Four inside corners of a welded chassis frame need stiffening, all with the same piece, so 4,000 are made a year. Two corners lie between a 40 x 60 mm cross tube and a side beam, both 60 mm high and meeting at 90°. Spinning on the spot loads the cross tube there with 510 N m in the horizontal plane at the beam's centreline, 40 mm behind the beam's face. That moment falls to zero at the frame's middle, 440 mm from the centreline. The other two corners lie between the same kind of tube and an upright 8 mm plate that carries a gearbox and motor, where bolt heads leave 105 mm free along the plate. The corners' own weld beads must stay clear. The frame works in mud.

Every part to be joined is at least 60 mm high, so a short length of the 40 x 60 x 4 mm cross tube, standing 60 mm high, fits flush at top and bottom. The cross tubes and side beams have 8 mm corner radii, though, which leave only 44 mm of flat face. The gusset's top and bottom walls therefore meet them over a groove, 1 mm wide at its root and 8 mm at the surface, which the weld must fill. It needs two mitre cuts, one drilled hole and no bending or new stock. The long side is 108 mm, cut to lie at 35° to one face and 55° to the other. Its legs reach 88 mm and 62 mm from the corner, and the long one fits within the 105 mm beside the gearbox.

On the front corners the long leg lies along the cross tube. The tube then bends freely only from 88 mm inside the beam's face, where the moment has fallen to 510 x 312 / 440 = 362 N m. The tube's 40 mm width doesn't fill the corner. It leaves a pocket about 19 by 13 mm, which keeps the gusset off the weld already there.

That pocket is too narrow for a welding torch, so the gusset's two seams inside it stay open. Muddy water can seep into the tube, and without a way out it would stand there and rust the walls from within. A 6 mm hole therefore drains each gusset. It goes through the top and bottom walls alike, since two of the four lie the other way up, and is drilled in one pass before welding. The upper hole lets in some rain and mud too, but it lies straight over the lower one, and a wire pushed through both clears them. They sit on the tube's middle line, where bending in the horizontal plane stresses the walls least, and their edges stay 11.6 mm from the nearer mitre, which leaves room for its weld.

CAD program (FreeCAD, mm):

```python
"""Gusset. A length of the cross members' tube, mitred to lie across a corner; its long side is at -y."""

import math
import FreeCAD as App
import Part
from FreeCAD import Vector

WALL, TUBE_R, TUBE_H = 4, 8, 60
CROSS_W = 40
GUSSET_L, GUSSET_ANGLE = 108, 35
VENT_D = 6
GUSSET_LONG = GUSSET_L * math.cos(math.radians(GUSSET_ANGLE))


def rounded_bar(length, width, height, radius):
    bar = Part.makeBox(length, width, height, Vector(-length / 2, -width / 2, -height / 2))
    return bar.makeFillet(radius, [e for e in bar.Edges if e.BoundBox.XLength > length / 2])


def tube(length, width, height):
    outside = rounded_bar(length, width, height, TUBE_R)
    inside = rounded_bar(length, width - 2 * WALL, height - 2 * WALL, TUBE_R - WALL)
    return outside.cut(inside)


corner = Vector(
    -GUSSET_L / 2 + GUSSET_LONG * math.cos(math.radians(GUSSET_ANGLE)),
    -CROSS_W / 2 + GUSSET_LONG * math.sin(math.radians(GUSSET_ANGLE)),
    -TUBE_H,
)
start = Vector(-GUSSET_L / 2, -CROSS_W / 2, -TUBE_H)
end = Vector(GUSSET_L / 2, -CROSS_W / 2, -TUBE_H)
triangle = Part.Face(Part.makePolygon([start, end, corner, start]))

gusset = tube(GUSSET_L, CROSS_W, TUBE_H)
gusset = gusset.common(triangle.extrude(Vector(0, 0, 2 * TUBE_H)))
# through top and bottom, so that it drains either way up
gusset = gusset.cut(Part.makeCylinder(VENT_D / 2, 2 * TUBE_H, Vector(0, 0, -TUBE_H)))

result = gusset.removeSplitter()
Part.show(result)
```
